This part joins two neighbouring AA cells in a toy's battery bay, plus to minus. Each product holds three, so 150,000 a year.

Measure from the line through both cell axes, which are 16.2 mm apart. The bay's end wall backs the contact. Each cell has a pocket against that wall, open from above, 6.0 wide at its foot and ending 4.9 below the axes. At the foot the pocket is 0.56 deep behind a lip. The bay's roof is 9.0 above the axes, and a lid closes 1.7 above the roof.

One cell touches with its pip, 5.5 across. At the other a coil spring, 4.8 across, is soldered on. Each pushes with up to 7 N. Current is 1.3 A at most. The part goes in by hand, without tools, and must stay bright in a dry room for years.

Because the wall takes the cells' push, the contact can be a flat blank with no bends. It is stamped in one stroke from 0.46 mm DC01 steel, which slips into the 0.56 mm slot at the pocket's foot. Nickel plating keeps it from rusting and takes solder.

Two tongues, 5.9 wide, hang 16.2 apart and end 4.8 below the cell axes, just clear of the pockets' floors. That width covers both the 5.5 mm pip and the 4.8 mm spring. Their tips have 1 mm corners, which lead them into the pockets.

A band 1.6 high and 26.9 long joins the tongues. It stands on the bay's roof, so it sets the depth and carries the current between the cells. Its top is 0.1 under the lid, which shuts it in. The blank is symmetrical, so the spring can be soldered on either tongue.

CAD program (FreeCAD, mm):

```python
"""Bridge contact."""

import math
import FreeCAD as App
import Part
from FreeCAD import Vector

PACK_Z = 30.5
CELL_PITCH = 16.2
CELL_Z = 21.5
STRIP, CONTACT_W, CONTACT_EAR, CONTACT_DROP, CONTACT_BAND = 0.46, 5.9, 2.4, 4.8, 1.6


def outline(corners):
    """A face through corners (u, v) or (u, v, radius)."""
    spots, ends = [Vector(c[0], c[1], 0) for c in corners], []
    for k, corner in enumerate(corners):
        at, radius = spots[k], corner[2] if len(corner) > 2 else 0
        if not radius:
            ends.append((at, at, at))
            continue
        back, on = (spots[k - 1] - at).normalize(), (spots[(k + 1) % len(spots)] - at).normalize()
        half = back.getAngle(on) / 2
        reach = radius / math.tan(half)
        middle = at + (back + on).normalize() * (radius / math.sin(half) - radius)
        ends.append((at + back * reach, middle, at + on * reach))
    edges = []
    for (start, middle, end), after in zip(ends, ends[1:] + ends[:1]):
        if (end - start).Length > 1e-6:
            edges.append(Part.Arc(start, middle, end).toShape())
        if (after[0] - end).Length > 1e-6:
            edges.append(Part.LineSegment(end, after[0]).toShape())
    return Part.Face(Part.Wire(edges))


def contact_corners(cells):
    """A band that stands on the bay's roof, with a tongue down to each cell; the cells' axes lie on y = 0."""
    roof, tongue = PACK_Z - CELL_Z, CONTACT_W / 2
    half = (cells - 1) * CELL_PITCH / 2 + tongue + CONTACT_EAR
    corners = [(half, roof, 0.3), (half, roof + CONTACT_BAND, 0.5), (-half, roof + CONTACT_BAND, 0.5), (-half, roof, 0.3)]
    for x in ((k - (cells - 1) / 2) * CELL_PITCH for k in range(cells)):
        corners += [(x - tongue, roof), (x - tongue, -CONTACT_DROP, 1), (x + tongue, -CONTACT_DROP, 1), (x + tongue, roof)]
    return corners


cells = 2

contact = outline(contact_corners(cells)).extrude(Vector(0, 0, STRIP))

result = contact
Part.show(result)
```
